Under the deck of a steered wheel unit hangs a slip ring, 38 mm across and 77 mm deep, centred on the steering axis, with its leads behind it. This part is the rear half of the cover that keeps mud off them, from the axis to the deck's edge 195 mm behind; 40 are needed a year. At the axis it meets a front half whose thin lip laps over its outside for 6 mm, 1.35 mm thick. The tyre, 450 mm across, turns right below with its top 130 mm under the deck, so the cover cannot be dropped straight off. Parts beside it leave a width of 104 mm. An M5 thread in the deck lies 165 mm behind the axis.

With the slip ring hanging 77 mm and the tyre 130 mm below the deck, the cover has to slide off rearward, so its end at the axis is open. I print it from PA12 with 3 mm walls; the shape is a deep tray that would otherwise need a mould.

It is 90 mm wide and 85 mm deep, which leaves 5 mm under the slip ring and 45 mm over the tyre. At the open end the outer 1.65 mm of wall is cut back, so that the front half's lip fits over it with 0.3 mm of play.

One M5 × 65 screw holds it, through a 16 mm post. There the tyre has curved away to 117 mm below the cover, so the long screw can be drawn. Its head sits 28 mm deep in the post.

A 20 × 4 mm slot at the foot of the end wall lets water out. It opens rearward, not down at the tyre, though the drips still land on the tread, which reaches 30 mm further back.

The model, in OpenSCAD:

```openscad
// Slip ring cover.

$fn = 96;

DECK_BACK = 195;
COVER_WALL = 3;
COVER_CORNER = 20;
SUMP_W = 90;
SUMP_H = 85;
SUMP_SINK = 28;
SUMP_LAP = 6;

end = DECK_BACK;
screw = 165;
skin = COVER_WALL / 2 + 0.15;
eps = 0.01;

// A cover seen from above, with its corners cut off at the far end.
module cover_plan(start, end, width, inset = 0) {
    b = end - inset;
    w = width / 2 - inset;
    c = COVER_CORNER - 0.6 * inset;
    polygon([
        [start, w], [start, -w],
        [b - c, -w], [b, c - w], [b, w - c], [b - c, w]
    ]);
}

module shell() {
    difference() {
        translate([0, 0, -SUMP_H])
            linear_extrude(SUMP_H)
                cover_plan(-SUMP_LAP / 2, end, SUMP_W);
        translate([0, 0, COVER_WALL - SUMP_H])
            linear_extrude(SUMP_H - COVER_WALL + eps)
                cover_plan(-SUMP_LAP / 2 - eps, end, SUMP_W, COVER_WALL);
    }
}

// Trims the outside of the open end, leaving a thin inner skin.
module lap() {
    rotate([90, 0, 90])
        linear_extrude(SUMP_LAP + 0.8, center = true)
            difference() {
                square([2 * SUMP_W, 3 * SUMP_H], center = true);
                square([SUMP_W - 2 * skin, 2 * (SUMP_H - skin)], center = true);
            }
}

difference() {
    union() {
        difference() {
            shell();
            lap();
        }
        translate([screw, 0, -SUMP_H])
            cylinder(d = 16, h = SUMP_H);
    }

    translate([screw, 0, -SUMP_H - eps]) {
        cylinder(d = 5.8, h = SUMP_H + 2 * eps);
        cylinder(d = 11, h = SUMP_SINK + eps);
    }

    // a drain that faces away from the tyre
    translate([end - COVER_WALL - eps, -10, COVER_WALL - SUMP_H])
        cube([2 * COVER_WALL, 20, 4]);
}
```
